Inside a drone's electronics box, small radio and control modules need a place above the power board. Heights are from the board's top, positions from its middle.

1. It stands on the board and is held by four M2.5 screws from below, at 12 mm across and 10 mm along either way. They reach up 6.4 mm.
2. It must come off with its modules in place.
3. It carries two modules end to end on 2 mm foam tape: 34 x 28 x 12 mm and 32 x 24 x 8 mm, together about 32 g.
4. Plugs and bent leads beneath need 12.6 mm of height.
5. The lid's underside is at 31.4 mm, and the box is 36 mm wide inside.
6. Tall plugs stand on the board from 36 mm along, at both ends.

It must not conduct. Flight vibration; 100 a year.

Height is the tight dimension. Legs of 14 mm clear the leads below, and with a 1.6 mm plate, 2 mm of tape and the 12 mm module the stack reaches 29.6 mm, 1.8 mm under the lid.

Plate and legs are one piece in printed PA12, which insulates and needs no mould for 100 a year. The plate is 32 x 57 mm. That takes both modules, 52 mm together, and ends 7.5 mm short of the tall plugs. The wider module overhangs by 1 mm a side, still inside the box.

The four legs are 7 mm thick and stand over the screws. Each has a 3.5 mm hole, 8 mm deep, for a brass insert melted in from below, with 1.75 mm of nylon round it. The 6.4 mm of screw ends inside the hole. As all fixings come from underneath, nothing on top has to be moved to take the shelf off.

The part in OpenSCAD (millimetres):

```openscad
// Shelf. Stands on the power board, and is screwed from below, so that it comes off with its modules on it. The plate's underside lies at z = 0, and the board's top at z = -14.

$fn = 96;

rib_y = 10;
board_width = 32;
stack_x = 12;
shelf_length = 57;
shelf_thickness = 1.6;
shelf_lift = 14;
shelf_leg_d = 7;
corner_r = 3;
screw_d = 3.5;
screw_depth = 8;
eps = 0.01;

board_holes = [for (x = [-stack_x, stack_x], y = [rib_y, -rib_y]) [x, y]];

module plate() {
    linear_extrude(shelf_thickness)
        offset(r = corner_r)
            square([board_width - 2 * corner_r, shelf_length - 2 * corner_r], center = true);
}

module leg() {
    difference() {
        cylinder(d = shelf_leg_d, h = shelf_lift + eps);
        translate([0, 0, -eps])
            cylinder(d = screw_d, h = screw_depth + eps);
    }
}

union() {
    plate();
    for (p = board_holes)
        translate([p[0], p[1], -shelf_lift])
            leg();
}
```
